We need 200,000 bevel pinions a year for a toy car, each of which also forms the outer member of an overload clutch and passes up to 0.23 N m to an acetal gear of 36 teeth, 0.8 module at the heel and 8 mm face, whose axis crosses at 35° for a 3:1 reduction. With the drive shaft's end as datum, two sprung acetal pawls with 35° nose flanks lie from 1.6 to 7.1 mm and reach out to 10 mm radius, a hub flange 21.6 mm across and 1.5 mm thick centres the open end, a bracket's 12.6 mm bearing runs from 8.9 to 14.9 mm, its saddle, 24.6 mm across, carries the cup from below between 0.5 and 8.9 mm, and the gear's heel stands at 16.3 mm. After the clutch slips, the teeth must always come to rest in the same phase.

Clutch cup, journal and teeth share one axis, so one nylon moulding keeps them true and saves two joints. Nylon also suits the acetal gear and pawls.

- A 3:1 ratio against 36 teeth gives 12 teeth. A profile shift of +0.3 strengthens their roots. They carry about 55 N at their mean radius of 4.2 mm.
- The cup has 12 notches, one for each tooth. Whichever notch the pawls fall into, the teeth stand in the same phase.
- The notches' flanks slope at 35° like the pawls' noses, with crests at 9 mm radius. The cup is 24.4 mm across, which leaves nearly 2 mm behind the notches, and 0.2 mm of play in the bracket's saddle.
- A recess of 21.8 mm at the mouth runs on the hub's flange.
- The journal is 12.4 mm across, with 0.2 mm of play in the bracket.
- It is cored from the cup, and a smaller hole runs on through the teeth, so that no thick section sinks.

CAD program (CadQuery, mm):

```python
"""Bevel pinion. Its cup has a notch for each tooth, so that the teeth stand in the same phase however the clutch is put together."""

import math
import cadquery as cq

PIVOT_Y = 86  # from the car's middle to where the gear's axis crosses the level of the axles
SLANT = 35  # the gear's axis points up and outward by this angle from the shaft's
LEAST_DRAFT = 0.6
PLAY = 0.2
SHIFT = 0.3
BACKLASH = 0.2
BEVEL_MODULE, BEVEL_TEETH, BEVEL_HEEL, BEVEL_FACE = 0.8, (12, 36), -23, 8
BEVEL_ADDENDUM = 1.05  # in modules: long teeth, drawn close, since the bearings' play opens the mesh
BRACKET_Y = 51.5
CUP_D, CUP_DEPTH, CUP_FLOOR, PINION_HUB, PINION_NECK = 24.4, 7.2, 1.5, 12.4, 1
NOTCH_R, NOTCH_FLANK, NOTCH_LAND = 9, 35, 0.8  # the crests' radius, the flanks' slope, and half a crest in degrees
CLUTCH_FLANGE_D = 21.6
CLUTCH_FLANGE_T = 1.5


def sin(angle):
    return math.sin(math.radians(angle))


def cos(angle):
    return math.cos(math.radians(angle))


def tan(angle):
    return math.tan(math.radians(angle))


def bore(mouth, end, d):
    """A cored hole or a journal along z: d across at its mouth or root, with the least draft."""
    return cq.Workplane("XY", origin=(0, 0, mouth)).circle(d / 2).extrude(end - mouth, taper=LEAST_DRAFT)


def grown(corners, by):
    """An anticlockwise polygon with its sides moved out."""
    out = []
    for a, b, c in zip(corners[-1:] + corners[:-1], corners, corners[1:] + corners[:1]):
        m, n = (cq.Vector(q[1] - p[1], p[0] - q[0]).normalized() for p, q in ((a, b), (b, c)))
        corner = cq.Vector(*b) + (m + n) * (by / (1 + m.dot(n)))
        out.append((corner.x, corner.y))
    return out


def teeth_outline(module, teeth, shift, z, turn, cone, size, addendum):
    """Involute teeth of 20 degrees, one of them at turn: those of a bevel gear on the plane of its pitch circle."""
    count = teeth / cos(cone)
    pitch = module * count / 2
    base, root, tip = pitch * cos(20), pitch - module * (1.25 - shift), pitch + module * (addendum + shift)
    middle_r = 0.55 * base + 0.45 * tip

    def involute(a):
        return math.tan(a) - a

    def half(r):
        at_pitch = (math.pi / 2 + 2 * shift * tan(20) - BACKLASH / 2) / count
        return at_pitch + involute(math.radians(20)) - involute(math.acos(min(base / r, 1)))

    def spot(r, way, middle):
        flat = size * r * cos(cone) / (1 - (r - pitch) * tan(cone) ** 2 / pitch)
        a = middle + way * math.degrees(half(r)) / cos(cone)
        return flat * cos(a), flat * sin(a)

    profile = cq.Workplane("XY", origin=(0, 0, z)).moveTo(*spot(root, 1, turn - 360 / teeth))
    for middle in (turn + k * 360 / teeth for k in range(teeth)):
        profile = (
            profile.lineTo(*spot(root, -1, middle))
            .lineTo(*spot(base, -1, middle))
            .threePointArc(spot(middle_r, -1, middle), spot(tip, -1, middle))
            .lineTo(*spot(tip, 1, middle))
            .threePointArc(spot(middle_r, 1, middle), spot(base, 1, middle))
            .lineTo(*spot(root, 1, middle))
        )
    return profile.close().val()


PINION_CONE = math.degrees(math.atan(sin(SLANT) / (BEVEL_TEETH[1] / BEVEL_TEETH[0] + cos(SLANT))))
BEVEL_R = [BEVEL_MODULE * teeth / 2 for teeth in BEVEL_TEETH]
PINION_HEEL_Y = -PIVOT_Y + BEVEL_R[1] * sin(SLANT) - BEVEL_HEEL * cos(SLANT)


def bevel(heel, turn, neck=0.0):
    """Teeth that taper toward the point where the gear's axis meets the shaft's, and run on by neck behind their heel."""
    ends = [(heel + z, 1 - z * tan(PINION_CONE) / BEVEL_R[0]) for z in (-neck, BEVEL_FACE * cos(PINION_CONE))]
    outlines = [
        teeth_outline(BEVEL_MODULE, BEVEL_TEETH[0], SHIFT, z, turn, PINION_CONE, size, BEVEL_ADDENDUM)
        for z, size in ends
    ]
    return cq.Workplane(obj=cq.Solid.makeLoft(outlines, True))


SHAFT_END = BRACKET_Y - PLAY - CUP_FLOOR - CUP_DEPTH
PINION_HEEL = -PINION_HEEL_Y - SHAFT_END
NOTCH_HALF = 180 / BEVEL_TEETH[0] - NOTCH_LAND
NOTCH_APEX = NOTCH_R * (cos(NOTCH_HALF) + sin(NOTCH_HALF) * tan(NOTCH_FLANK))

back, shoulder, toe = CUP_DEPTH + CUP_FLOOR, PINION_HEEL - PINION_NECK, PINION_HEEL + BEVEL_FACE
corners = ((NOTCH_R, -NOTCH_HALF), (NOTCH_APEX, 0), (NOTCH_R, NOTCH_HALF))
notches = [
    (r * cos(a + k * 360 / BEVEL_TEETH[0]), r * sin(a + k * 360 / BEVEL_TEETH[0]))
    for k in range(BEVEL_TEETH[0])
    for r, a in corners
]

# cup and journal; the journal runs in the bracket
pinion = bore(0, back, CUP_D).union(bore(back, shoulder, PINION_HUB))

# the clutch flange's seat, with a lead-in at its mouth
pinion = (
    pinion.cut(cq.Workplane("XY").circle((CLUTCH_FLANGE_D + PLAY) / 2).extrude(CLUTCH_FLANGE_T))
    .faces("<Z")
    .edges(cq.selectors.RadiusNthSelector(0))
    .chamfer(0.3)
)

notched = (
    cq.Workplane("XY")
    .polyline(grown(notches, CUP_DEPTH * tan(LEAST_DRAFT)))
    .close()
    .workplane(offset=CUP_DEPTH)
    .polyline(notches)
    .close()
    .loft(ruled=True)
)

pinion = (
    pinion.union(bevel(PINION_HEEL, 180 / BEVEL_TEETH[0], PINION_NECK))
    .cut(notched)
    .cut(bore(0, shoulder - 1.8, PINION_HUB - 3.6))
    .cut(bore(back, toe, 3.2))
)

result = pinion
```
